In a hand-operated punch clamp, a cam of 8 mm radius on a 12 mm wide lever presses on this piece, which passes up to 3.8 kN to a pack of disc springs, 20 mm outside and 10.2 mm bore. Measured down from the plane where the cam touches it at rest, the housing's face is at 1.8 mm, a 23 mm bore ends at 8.8 mm, the springs bear at 8.0 mm, and a 10 mm bore in line guides the far end down to 32.8 mm, where an M6 x 12 screw with a 1.6 mm washer holds 3 kN of preload. It moves in by 0.8 mm at most, the cam stands square on it under the 3.8 kN but can tilt about 2 degrees across it in an empty clamp, and 3,000 greased pieces are needed a year.

A head and a stem, turned in one chucking, run in the two bores with 0.04 mm of play. With guides that far apart, a push off centre cannot cock the piece much. The stem also centres the discs. But on a flat underside the 0.5 mm fillet at its root would be too big for them: it would stand 0.18 mm high at the edge of their bore, while at full stroke the top disc's dish is down to 0.24 - 0.8 / 6 = 0.11 mm, so the disc would ride on the fillet by 0.07 mm. A smaller fillet is no sure cure: the discs have (10.2 - 9.96) / 2 = 0.12 mm of play to each side and can lie against the stem, where even a 0.2 mm fillet stands 0.2 mm high. So the head's underside is recessed 0.5 mm deep round the stem, out to 14 mm across, with the 0.5 mm fillet at the bottom of the recess. The fillet ends level with the underside, and the disc clears it by 0.11 mm at full stroke even when it lies against the stem. The top disc bears only at its outer edge, so it loses no seat.

The cam's contact is the hard case. Over the 9 mm face, 3,800 / 9 = 422 N/mm on an 8 mm radius gives 0.418 x sqrt(422 x 206,000 / 8), about 1,400 MPa. So the material is 16MnCr5, case-hardened and ground. The face is kept to 9 mm because a tilted cam runs on its rim, and the force then moves only 4.5 mm off the axis.

The head's underside sits 0.8 mm above the end of its bore, which stops the stroke. The stem ends flush with the housing's rear step, so the washer bears on both and sets the preload. The M6 thread, 12.5 mm deep, leaves about 2 mm of wall and stays unhardened, so that it does not turn brittle.

The model, in CadQuery:

```python
"""Cam pad."""

from math import cos, radians, sin
import cadquery as cq

M6 = 6
EDGE = 0.5
PIN_Z = 30.5
CAM_R = 8
THROW = 1.2
PAST_CENTRE = 10
CAM_CENTRE = (-THROW * sin(radians(PAST_CENTRE)), -THROW * cos(radians(PAST_CENTRE)))
TAKE_UP = 0.45
PAD_Z = PIN_Z + CAM_CENTRE[1] - CAM_R + TAKE_UP
PAD_FACE, PAD_BOSS, PAD_HOLE, STEM_HOLE, PAD_PLAY = 9, 2, 23, 10, 0.04
PAD_RECESS_D, PAD_RECESS_DEPTH = 14, 0.5  # keeps the fillet at the stem's root clear of the top disc
DISC_SET_T = 3.3
DISC_DISH = 0.24
DISC_SETS = 6
PACK_Z = -7.5
PACK_H = DISC_SETS * (DISC_SET_T + DISC_DISH)
STEM_Z = -11
STEM_THREAD = 12.5
STEM_CORE = 5
STEM_DEPTH = 15


def pad_profile():
    """Radius and height from the face that the cam runs on."""
    face, head, stem = PAD_FACE / 2, (PAD_HOLE - PAD_PLAY) / 2, (STEM_HOLE - PAD_PLAY) / 2
    back, end = PACK_Z + PACK_H - PAD_Z, STEM_Z - PAD_Z
    recess, root = PAD_RECESS_D / 2, back + PAD_RECESS_DEPTH
    return [(0, 0), (face, 0), (face + PAD_BOSS, -PAD_BOSS), (head - EDGE, -PAD_BOSS), (head, -PAD_BOSS - EDGE), (head, back),
            (recess, back), (recess, root), (stem, root), (stem, end + EDGE), (stem - EDGE, end), (0, end)]


# the corner where the stem meets the bottom of the recess
stem, root = pad_profile()[8]
reach = stem + EDGE
stem_root = cq.selectors.BoxSelector(
    (-reach, -reach, root - 0.1), (reach, reach, root + 0.1), boundingbox=True
)

pad = (
    cq.Workplane("XZ")
    .polyline(pad_profile())
    .close()
    .revolve(360, (0, 0), (0, 1))
    .edges(stem_root)
    .fillet(EDGE)
)

stem_end = cq.Workplane("XY", origin=(0, 0, STEM_Z - PAD_Z))
pad = pad.cut(stem_end.circle(M6 / 2).extrude(STEM_THREAD))
pad = pad.cut(stem_end.circle(STEM_CORE / 2).extrude(STEM_DEPTH))

result = pad
```
